- Closes one front corner of a cart, from the side panel round to a cabinet door. x runs forward from the front leg's slot, z up from the floor, depth inward from the frame's side face.
- Fixing slots in that face: x 0, z 72 to 763 (M6) and z 775 to 882 (M4); x 170, z 142 to 763 (M6).
- The side panel ends at x -20.5. The deck's underside is at z 882.
- A console lies on top. Its upper face slopes down at 27° from x 30, z 884, and it is 2 mm thick. Its M4 screws come through 20 and 160 down the slope, at depth 20, and need threads here.
- The console's front and the cabinet door are flush at x 192. The console's front ends at z 688; the cabinet spans z 186 to 686, and its door starts at depth 78.
- Below the cabinet a 2 mm sill closes the front, also flush at x 192, from z 142 to 185. It covers this panel's front edge there.
- Knocks from feet and trolleys. 20 a year.

Three surfaces meet at this corner, and one folded sheet covers them without a seam. It is 2 mm mild steel, laser-cut, folded twice and powder coated against knocks.

The first fold makes a jamb beside the door. It turns in to depth 71, which leaves the door 7 mm, and its outside is flush at x 192. The second fold follows the 27° slope and lies against the console's underside. It is wide enough for self-clinching M4 nuts at depth 20, so the console can be screwed down from above with nobody holding a nut.

At the bottom the sheet runs down to z 72 over the leg, then rises to 142 at the front and leaves room for feet. Five 6.6 mm holes and one of 4.5 meet the slots; nuts in the slots slide, so only the other direction needs play. The rear edge stands 1 mm off the side panel.

The model, in CadQuery:

```python
"""Far corner panel, where it stands in the cart: x runs from the cart's rear, y from its middle, z from the floor.
The brief's x 0 is x 1158 here, and its depth 0 is y 325, with depth towards smaller y."""

import math
import cadquery as cq

LENGTH, FRAME_Y, SHEET, BEND_R = 1350, 325, 2, 2
SKIN_Y = FRAME_Y + SHEET
BAR = 40
LEG_Y = FRAME_Y - BAR / 2
FRONT_X = 1138
NOSE_X = 1328
LEG_Z = 72
LOW_Z, WAIST_Z, STEP_Z, TOP_Z = 162, 332, 502, 743  # rails
SILL_Z = LOW_Z - BAR / 2
DECK_Z = 884
SLOPE_X, FASCIA_Z = 1188, (688, 802)
SLOPE = math.degrees(math.atan2(DECK_Z - FASCIA_Z[1], LENGTH - SLOPE_X))
JAMB_Y = 254
CABINET = 500
CABINET_Z = 436
CLEAR = {4: 4.5, 6: 6.6}
PRESS_NUT = {4: (5.5, 8, 3.2)}  # hole, outside, height


def flange(start, end, outward, reach):
    """Bends a flange of that straight length up from the sheet's edge start-end, which lies on the inside face."""
    start, end = cq.Vector(start), cq.Vector(end)
    inner, outer = BEND_R, BEND_R + SHEET
    s = math.sqrt(0.5)
    return (
        cq.Workplane(cq.Plane(origin=start, xDir=outward, normal=end - start))
        .moveTo(0, 0)
        .threePointArc((inner * s, BEND_R - inner * s), (inner, BEND_R))
        .lineTo(inner, BEND_R + reach)
        .lineTo(outer, BEND_R + reach)
        .lineTo(outer, BEND_R)
        .threePointArc((outer * s, BEND_R - outer * s), (0, -SHEET))
        .close()
        .extrude((end - start).Length)
    )


CONSOLE_ROW = FRONT_X + BAR / 2
CORNER_SCREWS = [(CONSOLE_ROW, z) for z in (LOW_Z, TOP_Z)] + [(NOSE_X, z) for z in (WAIST_Z, STEP_Z, TOP_Z)]
CORNER_TOP_SCREW = (CONSOLE_ROW, 862)
DESK = cq.Plane(cq.Location((SLOPE_X, 0, DECK_Z), (0, SLOPE, 0)))  # the console's slope: x runs down it
DESK_SCREWS = [(x, LEG_Y) for x in (20, 160)]

edge, drop = LENGTH - SHEET - BEND_R, 2 * SHEET + BEND_R
top, low = (DESK.toWorldCoords((s, FRAME_Y, -drop)) for s in (2, 178))

panel = (
    cq.Workplane("XZ", origin=(0, SKIN_Y, 0))
    .polyline([
        (FRONT_X + 0.5, LEG_Z),
        (FRONT_X + BAR, LEG_Z),
        (edge, SILL_Z),
        (edge, low.z - 2),
        (low.x, low.z),
        (top.x, top.z),
        (top.x - 3, DECK_Z - SHEET - 0.2),
        (FRONT_X + 0.5, DECK_Z - SHEET - 0.2),
    ])
    .close()
    .extrude(SHEET)
)
panel = panel.edges("|Y").edges("<Z").edges("<X").fillet(2)
panel = panel.edges("|Y").edges("<Z").edges(">X").fillet(10)

screw_holes = (
    cq.Workplane("XZ", origin=(0, SKIN_Y, 0))
    .pushPoints(CORNER_SCREWS)
    .circle(CLEAR[6] / 2)
    .extrude(SHEET)
)
top_screw_hole = (
    cq.Workplane("XZ", origin=(0, SKIN_Y, 0))
    .pushPoints([CORNER_TOP_SCREW])
    .circle(CLEAR[4] / 2)
    .extrude(SHEET)
)
panel = panel.cut(screw_holes).cut(top_screw_hole)

panel = panel.union(
    flange((edge, FRAME_Y, FASCIA_Z[0] - 1), (edge, FRAME_Y, CABINET_Z - CABINET / 2), (1, 0, 0), FRAME_Y - BEND_R - JAMB_Y)
)
panel = panel.union(flange(top, low, DESK.zDir, 30))

nut_holes = (
    cq.Workplane(DESK)
    .workplane(offset=-SHEET)
    .pushPoints(DESK_SCREWS)
    .circle(PRESS_NUT[4][0] / 2)
    .extrude(-SHEET)
)

result = panel.cut(nut_holes)
```
